A gripper's jaw and the rack under it are joined by one special screw, which also carries the grip from one to the other. Take the jaw's top face as zero, depths in mm.

The jaw has a counterbore of 3.2 mm down to 2.2, then a 2.5 mm hole down to 9.3, where the rack begins. In the rack, the 2.5 mm hole goes on to 11.6, then M2 follows down to 15.7. The slot's floor lies at 16.

The screw must draw the rack up against the jaw. About 130 N act across the joint in normal use, and 205 N when the jaw is driven into its stop; both directions occur. Nothing may stand above the jaw. A depot fitter takes it out from above with a hexagon key, and the jaw then slides off. Indoors, greased. 6,000 a year.

The thread should only pull, so a fitted shank takes the grip in shear. It is 2.48 mm across in the 2.5 mm holes and runs 9 mm down from the head, which puts 1.9 mm of it into the rack. Shear at 205 N is 205 / 4.83 mm² = 42 MPa.

Below it, an undercut of 1.5 mm lets the M2 thread run out before the shank. The thread engages over nearly 3 mm. The head is 3.1 mm across and 2.2 mm high, so it ends flush with the jaw. Its socket takes a 1.5 mm key and is 1.3 mm deep; the pilot hole under it, 1.7 mm deep, still ends within the head.

It is turned from 303 stainless bar, which cuts freely at this size. The tip and thread are cut first, while the rest of the bar is still stiff. The socket is broached, and the surface passivated.

CAD program (CadQuery, mm):

```python
"""Rack screw. Its shank fits jaw and rack and takes the grip in shear; with it out, the jaw slides off."""

import math
import cadquery as cq

PLAY = 0.02  # of the shank in its holes, on diameter
RACK_SCREW_HEAD = (3.1, 2.2)
RACK_SCREW_FIT, RACK_SCREW_SHANK, RACK_SCREW_THREAD, RACK_SCREW_RELIEF = 2.5, 9, 3.8, (1.5, 0.9)
SOCKET = 1.55
RACK_SCREW_SOCKET = (1.3, 1.7)  # depths of that socket and of its pilot hole in the rack's screw


def turned(points):
    """A solid of revolution about Z from (diameter, z) corners."""
    return (
        cq.Workplane("XZ")
        .polyline([(d / 2, z) for d, z in points])
        .close()
        .revolve(360, (0, 0, 0), (0, 1, 0))
    )


def point_of(d):
    """Length of a carbide drill's point."""
    return d / 2 * math.tan(math.radians(20))


def drilled(d, depth):
    return turned([(0, 0), (d, 0), (d, -depth), (0, -depth - point_of(d))])


def rack_screw_profile():
    """From the tip; the head bears on z = 0."""
    (head, high), (neck, neck_l), shank = RACK_SCREW_HEAD, RACK_SCREW_RELIEF, RACK_SCREW_FIT - PLAY
    tip, shoulder = -RACK_SCREW_SHANK - RACK_SCREW_THREAD, -RACK_SCREW_SHANK
    return [(neck, tip), (2, tip + 0.25), (2, shoulder - neck_l), (neck, shoulder - neck_l), (neck, shoulder), (2, shoulder), (shank, shoulder + 0.25), (shank, 0),
            (head, 0), (head, high - 0.15), (head - 0.3, high)]


def shaft(profile):
    return turned([(0, profile[0][1]), *profile, (0, profile[-1][1])])


def key_socket(depth, pilot_depth):
    """A broached hexagon socket with its pilot hole, down from z = 0."""
    hexagon = (
        cq.Workplane("XY")
        .polygon(6, SOCKET, circumscribed=True)
        .extrude(-depth)
        .rotate((0, 0, 0), (0, 0, 1), 30)
    )
    return drilled(SOCKET, pilot_depth).union(hexagon)


screw = shaft(rack_screw_profile()).cut(
    key_socket(*RACK_SCREW_SOCKET).translate((0, 0, RACK_SCREW_HEAD[1]))
)

result = screw
```
